Cables pass through the middle of a robot's wrist joint, inside a shaft that spins at up to 3,000 rpm. A tube has to guard them and carry the output's encoder ring to the back of the joint. Depths run from the output's outer face.

- The output turns slowly. Its bore is 15.5 mm down to 11.7 mm, with a counterbore 17.5 mm wide and 2 mm deep at the face.
- The spinning parts begin at 12.0 mm and end at 65.5 mm; their bore is 12.2 mm.
- The encoder ring has a 10.8 H6 bore and sits from 66.1 to 67.8 mm. It is fitted last, from the rear.
- The read head's floor lies at 68.3 mm.
- A cable plug 8.5 mm across must pass.
- There is no load beyond the ring's press fit. 600 a year.

The space between an 8.5 mm plug and a 12.2 mm spinning bore decides this part. A 9.5 mm bore passes the plug, and an 11.56 mm outside leaves 0.32 mm to the shaft. What remains is a wall of 1.03 mm, which aluminium 6061 allows when turned in one piece.

The front end is a head of 15.46 mm, bonded into the output with 0.04 mm of play. It is 10 mm long, collar included, and stops 2 mm short of the spinning parts. It centres the tube's front end, but over its 7.5 mm of full fit that play would let the tube lean by 0.04 / 7.5 x 60 = 0.32 mm at the shaft's rear end, which is the whole gap. A 17 mm collar in the counterbore sets the depth and squares the tube, so it must be held flat on the counterbore's floor until the bond has cured.

At the rear the tube steps down to 10.83 mm, 0.03 mm over the encoder ring's bore. The ring presses on against that shoulder, and the tube's end stays 0.5 mm clear of the read head.

CAD program (build123d, mm):

```python
"""Centre tube 14. z = 0 is the seat of the joint's cartridge, 20 mm behind the output's outer face; the rear lies toward -z."""

import math
from collections import namedtuple
from build123d import *

BOND = 0.04  # play of a bonded round seat


def corners(rows, inset=0.0):
    """A counter-clockwise polygon of (x, y, radius), moved in by inset: for each corner its start, middle, end and signed radius."""
    out = []
    for a, b, c in zip([rows[-1], *rows], rows, [*rows[1:], rows[0]]):
        u, v = Vector(b[0] - a[0], b[1] - a[1]).normalized(), Vector(c[0] - b[0], c[1] - b[1]).normalized()
        turn = math.atan2(u.cross(v).Z, u.dot(v))
        side, inward = math.copysign(1, turn), Vector(-u.Y - v.Y, u.X + v.X).normalized()
        tip = Vector(b[0], b[1]) + inward * (inset / math.cos(turn / 2))
        radius = max(b[2] - side * inset, 0) if len(b) > 2 and b[2] else 0
        leg = radius * math.tan(abs(turn) / 2)
        out.append((tip - u * leg, tip + inward * (side * radius * (1 / math.cos(turn / 2) - 1)), tip + v * leg, side * radius))
    return out


def outline(rows, inset=0.0):
    """The face inside a polygon with rounded corners."""
    bends, edges = corners(rows, inset), []
    for (start, middle, end, radius), after in zip(bends, [*bends[1:], bends[0]]):
        if radius:
            edges.append(Edge.make_three_point_arc(start, middle, end))
        if (after[0] - end).length > 1e-4:
            edges.append(Edge.make_line(end, after[0]))
    return Face(Wire(edges))


def turned(rows, inset=0.0):
    """The solid of revolution about Z of a counter-clockwise profile of (r, z) or (r, z, corner radius)."""
    return Solid.revolve(Plane.XZ * outline(rows, inset), 360, Axis.Z)


Joint = namedtuple("Joint", "size tag od flange body pcd screws m out_z out_d out_pcd out_n out_m out_l pin pin_l way depth stator stack coil rotor cam_pcd cam_l band band_d web case_d brake rear")
Rear = namedtuple("Rear", "name shaft bore tube tube_head tube_bore tube_seat tube_press bearing_name bearing bearing_w hub disc_seat flats ring_seat disc brake_d brake_l pcd brake_m brake_screw cam_m lead_r board")
Drive = namedtuple("Drive", "name d hole wire mouth plug_top bus_in bus_out motor motor_pitch brake winding encoder")  # a board, the height of its sockets and of their plugs, and their places
WRIST_DRIVE = Drive(name="Wrist board", d=54, hole=10, wire=1.3, mouth=8.7, plug_top=16, bus_in=(-10, 17), bus_out=(-17.2, 11), motor=(-10.7, -16.5), motor_pitch=2.5, brake=(-15.6, -2), winding=None, encoder=(8.5, 18))
SMALL_REAR = Rear(name="small", shaft=15, bore=12.2, tube=11.6, tube_head=15.5, tube_bore=9.5, tube_seat=10.8, tube_press=0.03, bearing_name="6802", bearing=24, bearing_w=5, hub=17, disc_seat=14.8, flats=14.1, ring_seat=13.9,
                  disc=32, brake_d=50, brake_l=9, pcd=43, brake_m=2.5, brake_screw=12, cam_m=2, lead_r=21.5, board=WRIST_DRIVE)
SMALL = Joint(size=14, tag="14", od=70, flange=6, body=51, pcd=63, screws=6, m=3, out_z=20, out_d=46, out_pcd=39, out_n=6, out_m=3, out_l=10, pin=3, pin_l=8, way=30, depth=8,
              stator=50, stack=8, coil=4, rotor=26, cam_pcd=21.5, cam_l=16, band=13, band_d=75, web=5, case_d=56, brake="small", rear=SMALL_REAR)
COIL_GAP = 1.5
CASE_LIP = 1.5
BRAKE_PILOT = 1
OUTPUT_RING = (-4.3, -2.6)
TUBE_HEAD_Z = 10  # the centre tube's head fills the output's bore from here up, clear of the wave generator
HEAD_FLANGE = 2
POST_L = 6
Levels = namedtuple("Levels", "stack_top stack_low floor bearing rear brake board")


def levels(j):
    """Where the parts of a cartridge lie below its seat."""
    top = -j.depth - COIL_GAP - j.coil
    floor = top - j.stack - j.coil - COIL_GAP
    bearing = floor - CASE_LIP - j.rear.bearing_w
    brake = bearing - BRAKE_PILOT - j.rear.brake_l
    return Levels(top, top - j.stack, floor, bearing, bearing - BRAKE_PILOT, brake, brake - HEAD_FLANGE - POST_L)


def tube_profile(j):
    r, (end, shoulder_) = j.rear, (levels(j).brake + level for level in OUTPUT_RING)
    seat, head, collar = r.tube_seat + r.tube_press, r.tube_head - BOND, r.tube_head + 1.5
    return [(seat - 0.4, end), (seat, end + 0.2), (seat, shoulder_), (r.tube - BOND, shoulder_), (r.tube - BOND, TUBE_HEAD_Z),
            (head - 1, TUBE_HEAD_Z), (head, TUBE_HEAD_Z + 0.5), (head, j.out_z - 2), (collar, j.out_z - 2), (collar, j.out_z)]


j = SMALL

outside = tube_profile(j)
with BuildPart() as tube:
    add(turned([(j.rear.tube_bore / 2, outside[0][1]), *((d / 2, level) for d, level in outside), (j.rear.tube_bore / 2, j.out_z)]))

result = tube.part
```
